Inside a precision balance, a gearmotor turns a cam that raises and lowers a pivoted lifter with a calibration weight. One bracket must hold all three in line. Yearly need: 2,000.

Take x from the cam axis toward the lifter's pivot, y from the balance's middle, z up from the base's pads.

- Pads: M4 bosses at x 22, y ±30; a plain pad under the cam.
- Cam axis: along y, z 17.7.
- Motor: front face at y -6, 4 mm boss, M1.6 threads at x ±4.5.
- Cam: 17 mm journal, free from y 7 to 16, to be supported there. The cam enters from the journal's end; its lobe reaches 8.3 mm from the axis.
- Lifter: 37 mm wide, on a 4 mm pin 45 mm long at x 40, z 39.7. Over the cam its floor sinks to z 30.8.
- Lever arms move beyond y ±25.8, above z 19.

The cam carries 14 N. It is dry inside.

Motor, cam and lifter pin have to stay in line, so one piece of sheet carries them all. At 2,000 a year I laser cut and bend it from 1.5 mm galvanised steel, which needs no press tool and no further coating in a dry housing. The holes for motor, cam and pin are made after bending, in one jig, so bending errors do not spoil their alignment.

Four walls rise from a flat floor. The motor wall has a 4.2 mm hole for the boss and two for the screws. The opposite wall starts at y = 8, just behind the lobe, and takes most of the 14 N off the motor's shaft. Its 17.2 mm hole gives the journal 0.2 mm of play and lets the lobe through at assembly. This wall ends at z = 29.7, about 1 mm under the lowered lifter.

Two cheeks stand 37.6 mm apart, 0.3 mm clear of the lifter on each side. The pin turns in their 4.1 mm holes. Ears reach out to the M4 bosses, and the floor steps back beside each bend.

The part in OpenSCAD (millimetres):

```openscad
// Drive bracket. Here x counts from the balance's middle and z from the bench:
// the cam axis lies at x = 58 and the tops of the base's pads at z = 27.3.

$fn = 96;

LIFTER_X = 98;
LIFTER_PIVOT_Z = 67;
CELL_W = 50;
CAM_X = 58;
CAM_Z = 45;
JOURNAL_D = 17;
DRIVE_Z = 27.3;
BRACKET_T = 1.5;
CHEEK_Y = 18.8;
BEARING_Y = 8;
MOTOR_Y = -6;
MOTOR_PITCH = 9;
SPACER_X = 80;
SPACER_Y = 30;
SIDES = [-1, 1];
FRONT = -90;
BACK = 90;
SPACERS = [for (s = SIDES) [SPACER_X, s * SPACER_Y]];
BRACKET_Z = DRIVE_Z + BRACKET_T;
eps = 0.01;

// Holes along +y, starting at the given points.
module drill(points, d, depth) {
    for (p = points)
        translate(p) rotate([-90, 0, 0]) translate([0, 0, -eps])
            cylinder(d = d, h = depth + 2 * eps);
}

// A right-angle bend of inner radius one thickness, and its flange.
// start: the middle of the sheet's edge, on the inner face; way: its heading about z.
module bend(start, way, width, thickness, flange) {
    t = thickness;
    translate(start) rotate([90, 0, way])
        linear_extrude(width, center = true) {
            intersection() {
                translate([0, t]) difference() {
                    circle(2 * t);
                    circle(t);
                }
                translate([0, -t]) square(2 * t);
            }
            translate([t, t]) square([t, flange - t]);
            // tab that overlaps the sheet
            translate([-eps, -t]) square([eps, t]);
        }
}

CAM_WALL_W = 24;
CHEEK_W = 16;
BEARING_D = JOURNAL_D + 0.2;
MOTOR_SCREWS = [for (s = SIDES) CAM_X + s * MOTOR_PITCH / 2];
BRACKET_FLANGES = [
    [[CAM_X, MOTOR_Y + 2 * BRACKET_T, BRACKET_Z], FRONT, CAM_WALL_W, CAM_Z + 5 - BRACKET_Z],
    [[CAM_X, BEARING_Y - BRACKET_T, BRACKET_Z], BACK, CAM_WALL_W, CAM_Z + CAM_WALL_W / 2 - BRACKET_Z],
    for (s = SIDES)
        [[LIFTER_X, s * (CHEEK_Y - BRACKET_T), BRACKET_Z], s * 90, CHEEK_W, LIFTER_PIVOT_Z + 6 - BRACKET_Z]
];

module bracket_plan() {
    x0 = CAM_X - CAM_WALL_W / 2;
    x1 = CAM_X + CAM_WALL_W / 2;
    x2 = SPACER_X - 7;
    x3 = SPACER_X + 7;
    x4 = LIFTER_X + CHEEK_W / 2;
    front = MOTOR_Y + 2 * BRACKET_T;
    rear = BEARING_Y - BRACKET_T;
    side = CHEEK_Y - BRACKET_T;
    ear = SPACER_Y + 6;
    r = 2;

    difference() {
        union() {
            // sheets under the cam walls and the cheeks
            translate([x0, front]) square([x1 - x0, rear - front]);
            translate([x4 - CHEEK_W, -side]) square([CHEEK_W, 2 * side]);
            // ears and necks, rounded at outer and inner corners;
            // the necks' ends lie inside the sheets
            offset(r = -r) offset(r = 2 * r) offset(delta = -r) {
                translate([x2, -ear]) square([x3 - x2, 2 * ear]);
                translate([x1 - 2 * r, front + 1])
                    square([SPACER_X - x1 + 2 * r, rear - front - 2]);
                translate([SPACER_X, 2 - side])
                    square([x4 - CHEEK_W + 2 * r - SPACER_X, 2 * (side - 2)]);
            }
        }
        for (p = SPACERS)
            translate(p) circle(2.25);
    }
}

module bracket() {
    difference() {
        union() {
            translate([0, 0, DRIVE_Z]) linear_extrude(BRACKET_T) bracket_plan();
            for (f = BRACKET_FLANGES)
                bend(f[0], f[1], f[2], BRACKET_T, f[3]);
        }
        drill([[CAM_X, MOTOR_Y, CAM_Z]], 4.2, BRACKET_T);
        drill([[CAM_X, BEARING_Y, CAM_Z]], BEARING_D, BRACKET_T);
        drill([for (x = MOTOR_SCREWS) [x, MOTOR_Y, CAM_Z]], 1.8, BRACKET_T);
        drill([[LIFTER_X, -CELL_W, LIFTER_PIVOT_Z]], 4.1, 2 * CELL_W);
    }
}

bracket();
```
